The water end of a three-plunger pump needs its pressure block, 1,000 a year. From the centre of its joint face, 20 mm plungers enter at x 0 and ±44 mm and reach 38 mm deep. Around each, a 32 mm seal case stands 12 mm into the block with a 30 × 7 mm packing behind it; a leakage groove in the case lies 7.5 mm deep. M8 bolts pass at x ±22 and ±66, 19 mm above and below centre. Every cylinder has two valve cartridges, 18 mm across and 19.5 mm high, each removable under its own M24 × 1.5 cap. Supply enters by G1/2, 37 mm below centre and 17 mm deep; delivery leaves by Rp3/8, 33 mm above and 38 mm deep, both at the left end. It handles 15.9 L/min of cold water, pulsing to 290 bar.

Water and pulsing pressure suit a dense forged brass, CW617N. Hot forging also avoids cutting the block from a solid of more than 9 kg. The forging parts at the depth of the outlet gallery and has 3° of draft.

Every passage is straight and can be drilled from outside. Each 21 mm chamber is crossed by an upright 8 mm riser that links the inlet valve below to the outlet valve above. Inlet cartridges go in from the front and outlet cartridges from the top, so all six caps face outward.

The inlet gallery is 12 mm, for 2.3 m/s at full flow, and the outlet gallery 9 mm. Both run right through, and the right-hand ends are tapped for plugs. The top caps' threads stop 1 mm short of the outlet gallery, so no thin thread edge is left to crack.

A 4 mm hole drilled at 35° leads leakage from each seal case back to the inlet.

CAD program (FreeCAD, mm):

```python
"""Manifold."""

import FreeCAD as App
import Part
from FreeCAD import Vector
from math import cos, radians, sin, tan

X, Y, Z = Vector(1, 0, 0), Vector(0, 1, 0), Vector(0, 0, 1)
M24 = (24, 1.5, 22.5)
G38 = (16.662, 1.337, 15.25)
G12 = (20.955, 1.814, 19)
R38 = G38
R38_TAP = 12
LEAD, LEAD_ANGLE = 0.6, 30  # the lead-in of a bore that a seal is pushed into
LEAD_L = LEAD / tan(radians(LEAD_ANGLE))
PITCH = 44
THROWS = [(-PITCH, 120), (0, 0), (PITCH, 240)]  # place along the shaft, angle
CYLINDERS = [x for x, _ in THROWS]
REGISTER = 5
FORGE_DRAFT, BODY_X, BODY_Z, BODY_DEPTH, BOLT_SEAT, BAR_DEPTH = 3, 74, 48, 52, 54.5, 65
OUT_DEPTH, OUT_Z, OUT_X, OUT_D, TOP_FACE = 38, 33, 80, 9, 51
IN_DEPTH, IN_Z, IN_X, IN_D, FRONT_FACE = 17, -37, 76, 12, 58
BOLTS = [(x * PITCH / 2, z) for x in (-3, -1, 1, 3) for z in (-19, 19)]
BOLT_HOLE, SPOT_D, RISER_D = 8.5, 20, 8
CASE_D = 32
CASE_L = 17
PACKING = (30, 7)
DRAIN_Z = 12.5
CHAMBER = [(CASE_D, CASE_L - REGISTER), (PACKING[0], CASE_L - REGISTER + PACKING[1]), (21, 43)]
RETURN_D, RETURN_TILT, RETURN_L = 4, 35, 20  # leads seal leakage back to the inlet
VALVE_D = 18
SEAT_BORE = 9
SHOULDER_Z = 3.5
CAGE_H = 16
NECK_L = 3
THREAD_END = 11
PLUG_L = 12.5
POCKET = PLUG_L + CAGE_H + SHOULDER_Z
PORT_TAP, TOP_TAP = THREAD_END + 2.5, TOP_FACE - OUT_Z - OUT_D / 2 - 1  # the top caps' threads stop clear of the outlet gallery


def port(thread, depth=PORT_TAP):
    """A screwed port with a counterbore for the O-ring under the plug's head: (diameter, depth) steps."""
    return [(thread[0] + 1.25, NECK_L), (thread[0], depth), (thread[2], THREAD_END + 5)]


def tapped(thread, depth):
    return [(thread[0], depth), (thread[2], depth + round(2 * thread[1], 1))]


def stepped(steps, leads=()):
    """The outline of a hole of (diameter, depth) steps. The diameters in leads begin with a lead-in."""
    mouth = lambda d, top: [(d + 2 * LEAD, top), (d, top + LEAD_L)] if d in leads else [(d, top)]
    return [point for (_, top), (d, depth) in zip([(0, 0), *steps], steps) for point in [*mouth(d, top), (d, depth)]]


VALVE_POCKET = [(VALVE_D + 1, POCKET - 5), (VALVE_D, POCKET)]  # wider where the passages cross it
INLET_STEPS = port(M24)[:2] + [(M24[2], FRONT_FACE - OUT_DEPTH)] + VALVE_POCKET + [(SEAT_BORE, FRONT_FACE - IN_DEPTH)]  # the tap drill ends on the riser's axis, and meets it with square edges
OUTLET_STEPS = port(M24, TOP_TAP) + VALVE_POCKET + [(RISER_D, TOP_FACE - IN_Z)]
IN_GALLERY, OUT_GALLERY = tapped(G12, 15) + [(IN_D, IN_X)], tapped(R38, R38_TAP) + [(OUT_D, OUT_X)]
CHAMBER_SEATS = [CASE_D, PACKING[0]]
CAP_SEAT = [port(M24)[0][0]]
RETURNS = [Vector(x, -CASE_D / 2, DRAIN_Z - REGISTER) for x in CYLINDERS]
RETURN_WAY = Vector(0, cos(radians(RETURN_TILT)), -sin(radians(RETURN_TILT)))


def spin(outline, at=Vector(0, 0, 0), way=Z, side=X):
    """Revolves (diameter, z) points, closed along the axis. The axis points that way, and the seam lies on that side."""
    points = [(0, outline[0][1]), *outline, (0, outline[-1][1]), (0, outline[0][1])]
    profile = Part.makePolygon([at + side * (d / 2) + way * z for d, z in points])
    return Part.Face(profile).revolve(at, way, 360)


def holes(steps, places, way, leads=()):
    """Stepped holes of (diameter, depth) that go in from each place, against the way."""
    outline = [(d, -z) for d, z in stepped(steps, leads)]
    return [spin(outline, place, way) for place in places]


def gallery(steps, at):
    """A hole along x with the same steps from both ends to the middle."""
    half = [(d, steps[-1][1] - z) for d, z in stepped(steps)][:-1]
    return spin(half + [(d, -z) for d, z in reversed(half)], at, X, Z * -1)


def block(x, y, z):
    """A box between pairs of coordinates."""
    size = [abs(b - a) for a, b in (x, y, z)]
    return Part.makeBox(*size, Vector(min(x), min(y), min(z)))


def rounded(x, y, z, r):
    """A rectangle at height z with rounded corners."""
    centres = [(x[1] - r, y[1] - r), (x[0] + r, y[1] - r), (x[0] + r, y[0] + r), (x[1] - r, y[0] + r)]
    arcs = [Part.makeCircle(r, Vector(a, b, z), Z, 90 * i, 90 * i + 90) for i, (a, b) in enumerate(centres)]
    lines = [
        Part.makeLine(a.Vertexes[-1].Point, b.Vertexes[0].Point)
        for a, b in zip(arcs, arcs[1:] + arcs[:1])
    ]
    return Part.Wire([edge for pair in zip(arcs, lines) for edge in pair])


def drafted(x, y, z, r, edge, draft, base):
    """A box that is widest at z = base and drafted toward both ends; r rounds its upright corners, edge its ends."""
    halves = []
    for end in filter(None, z):
        inset = abs(end) * tan(radians(draft))
        plan = rounded(x, y, base, r)
        tip = rounded((x[0] + inset, x[1] - inset), (y[0] + inset, y[1] - inset), base + end, r - inset)
        half = Part.makeLoft([plan, tip], True, True)
        if edge:
            half = half.makeFillet(edge, [e for e in half.Edges if abs(e.CenterOfMass.z - base - end) < 0.01])
        halves.append(half)
    return halves[0].fuse(halves[1]) if len(halves) > 1 else halves[0]


def manifold_forging():
    """Built face up, with z the depth from the joint face and y upward; parted at the outlet gallery. Faces that are machined stand long."""
    face = BODY_DEPTH - 3
    length = 2 * (OUT_X + 5)
    forging = drafted((-BODY_X, BODY_X), (-BODY_Z, BODY_Z), (-OUT_DEPTH - 6, BODY_DEPTH - OUT_DEPTH), 9, 3, FORGE_DRAFT, OUT_DEPTH)
    parts = [Part.makeCylinder(27 / 2, length, Vector(-OUT_X - 5, OUT_Z, OUT_DEPTH), X)]

    ends = ((IN_DEPTH, 14.5), (OUT_DEPTH, 16))
    sides = [Vector(-OUT_X - 5, IN_Z + j * r, depth) for j in (1, -1) for depth, r in ends[::j]]
    inlet = Part.Face(Part.makePolygon([*sides, sides[0]])).extrude(X * length)
    for depth, r in ends:
        inlet = inlet.fuse(Part.makeCylinder(r, length, Vector(-OUT_X - 5, IN_Z, depth), X))
    inlet = inlet.common(block((-OUT_X - 10, OUT_X + 10), (-100, 100), (0, BODY_DEPTH - 4)))
    parts.append(inlet.removeSplitter())

    parts.append(drafted((-52, 52), (-10.5, 10.5), (0, BAR_DEPTH - BODY_DEPTH + 3), 10, 1.5, 9, face))
    parts.append(drafted((-PITCH - 6, PITCH + 6), (OUT_Z - 0.5, OUT_Z + 3.5), (0, 7), 1.5, 0, 7, face))
    for x in CYLINDERS:
        parts += [
            Part.makeCylinder(33 / 2, TOP_FACE + 5 - OUT_Z, Vector(x, TOP_FACE + 5, OUT_DEPTH), Y * -1),
            spin([(27, -6), (36, OUT_DEPTH), (33, FRONT_FACE + 1.5)], Vector(x, IN_Z, 0)),
            # the seam is buried in the bar
            spin([(33, BODY_DEPTH - 1), (17, BAR_DEPTH - 2)], Vector(x, 0, 0), Z, X * (-1 if x > 0 else 1)),
            drafted((x - 8, x + 8), (IN_Z, BODY_Z - 3), (0, 6), 3, 1, 7, face),
        ]
    for x, y in BOLTS:
        # the seam faces the middle of the body
        parts.append(
            spin([(18, OUT_DEPTH - 12), (19, OUT_DEPTH), (17, BOLT_SEAT + 1.5)], Vector(x, y, 0), Z, Y * (-1 if y > 0 else 1))
        )
    for x in (-PITCH / 2, PITCH / 2):
        parts.append(drafted((x - 7, x + 7), (-15, 15), (0, BOLT_SEAT + 1 - BODY_DEPTH + 3), 3, 0, 7, face))
    for part in parts:
        forging = forging.fuse(part)
    return forging.removeSplitter()


manifold = (
    manifold_forging()
    .common(block((-OUT_X, OUT_X), (-60, TOP_FACE), (0, BAR_DEPTH)))
    .cut(holes(CHAMBER, [Vector(x, 0, 0) for x in CYLINDERS], Z * -1, leads=CHAMBER_SEATS))
    .cut(holes([(RETURN_D, RETURN_L + 8)], [at + RETURN_WAY * 8 for at in RETURNS], RETURN_WAY))
    .cut(holes([(SPOT_D, BAR_DEPTH - BOLT_SEAT), (BOLT_HOLE, BAR_DEPTH)], [Vector(x, y, BAR_DEPTH) for x, y in BOLTS], Z))
    .cut(block((-BODY_X, BODY_X), (IN_Z - 20, IN_Z + 20), (FRONT_FACE, BAR_DEPTH)))
    .cut(holes(INLET_STEPS, [Vector(x, IN_Z, FRONT_FACE) for x in CYLINDERS], Z, leads=CAP_SEAT))
    .cut(holes(OUTLET_STEPS, [Vector(x, TOP_FACE, OUT_DEPTH) for x in CYLINDERS], Y, leads=CAP_SEAT))
)
for i in (-1, 1):
    manifold = manifold.cut(block((i * IN_X, i * OUT_X), (IN_Z - 20, IN_Z + 20), (0, BAR_DEPTH)))
manifold = (
    manifold
    .cut(gallery(IN_GALLERY, Vector(0, IN_Z, IN_DEPTH)))
    .cut(gallery(OUT_GALLERY, Vector(0, OUT_Z, OUT_DEPTH)))
)

result = manifold.removeSplitter()
Part.show(result)
```
